Lid of a rope release on a boat's stern. x aft, y starboard, from the bow tip.
- Matches the body below: x 943 to 1,021, y ±33. Corners are cut off by 9 mm, the front starboard one by 22 mm. The rope's notch is 7 mm wide with a round end at x 999; its mouth widens from x 1,015 to 13 mm at the edge.
- M3 screws into the body: (1,016, ±19), (1,003, −10), (984, −15), (950, −15), (958, 9). Longer M3 screws through lid and body into the deck: (953, −27), (991, ±28.5).
- A slider moves 0.2 mm beneath the lid; nothing may project inward.
- Rope and net sweep over the top and mustn't catch.
- The mechanism around (978, 2) needs grease without dismantling.
- Wet, silty, brackish; 200 a year.

A flat plate closes the mechanism, so the lid is laser cut from 5052-H32 and then only drilled, countersunk and rounded at its edges. Anodising protects it where rope rubs.

The thickness comes from the screws. So that net slides over, all nine heads are sunk flush. An M3 countersunk head is 6.7 mm across and needs a cone 1.7 mm deep over its 3.4 mm hole. In a 3 mm plate 1.3 mm of straight hole remains under the cone; in 1.5 mm the cone would cut right through, and the heads would meet the body before they clamped the lid.

The outline repeats the body's edge, with the notch and its flared mouth, so the rope meets no step on its way in or out. A sharp laser-cut edge would catch net and chafe rope, so the upper edges, those of the notch and the grease hole included, are rounded to 0.5 mm before anodising, and the underside is deburred. The underside stays plain, as the slider passes only 0.2 mm below.

A 3 mm hole at (978, 2) admits grease. It also lets in some water, which the wet mechanism below has to tolerate.

The model, in CadQuery:

```python
"""Release lid."""

import cadquery as cq

DOUBLER = 3  # the lid's thickness
CLEAR = {3: 3.4, 4: 4.5, 5: 5.5, 8: 8.5}
SUNK_HEAD = 2.24  # ISO 10642 head, in diameters
RELEASE_X = (943, 1021)
RELEASE_HALF = 33
RELEASE_CHAMFER = 9
RELEASE_STEP = 22
NOTCH_X, NOTCH_WIDTH, NOTCH_MOUTH = 999, 7, 3
RELEASE_SCREWS = [(953, -27), (991, -28.5), (991, 28.5)]
LID_SCREWS = [(1016, -19), (1016, 19), (1003, -10), (984, -15), (950, -15), (958, 9)]
GREASE_HOLE, GREASE_HOLE_D = (978, 2), 3
LID_EDGE = 0.5  # radius of the upper edges, for net and rope; the underside is only deburred

(front, back), half, jaw = RELEASE_X, RELEASE_HALF, NOTCH_WIDTH / 2
tail = [
    (back - RELEASE_CHAMFER, half),
    (back, half - RELEASE_CHAMFER),
    (back, jaw + NOTCH_MOUTH),
    (back - 2 * NOTCH_MOUTH, jaw),
]
outline = [
    (front, half - RELEASE_STEP),
    (front, RELEASE_CHAMFER - half),
    (front + RELEASE_CHAMFER, -half),
    *[(x, -y) for x, y in tail],
    *tail[::-1],
    (front + RELEASE_STEP, half),
]

notch = (
    cq.Workplane("XY")
    .center(back, 0)
    .slot2D(2 * (back - NOTCH_X), NOTCH_WIDTH)
    .extrude(DOUBLER)
)

lid = (
    cq.Workplane("XY")
    .polyline(outline)
    .close()
    .extrude(DOUBLER)
    .cut(notch)
    .faces(">Z")
    .workplane(origin=(0, 0, 0))
    .pushPoints([GREASE_HOLE])
    .hole(GREASE_HOLE_D)
    .faces(">Z")
    .edges()
    .fillet(LID_EDGE)
    .faces(">Z")
    .workplane(origin=(0, 0, 0))
    .pushPoints(RELEASE_SCREWS + LID_SCREWS)
    .cskHole(CLEAR[3], SUNK_HEAD * 3, 90)
)

result = lid
```
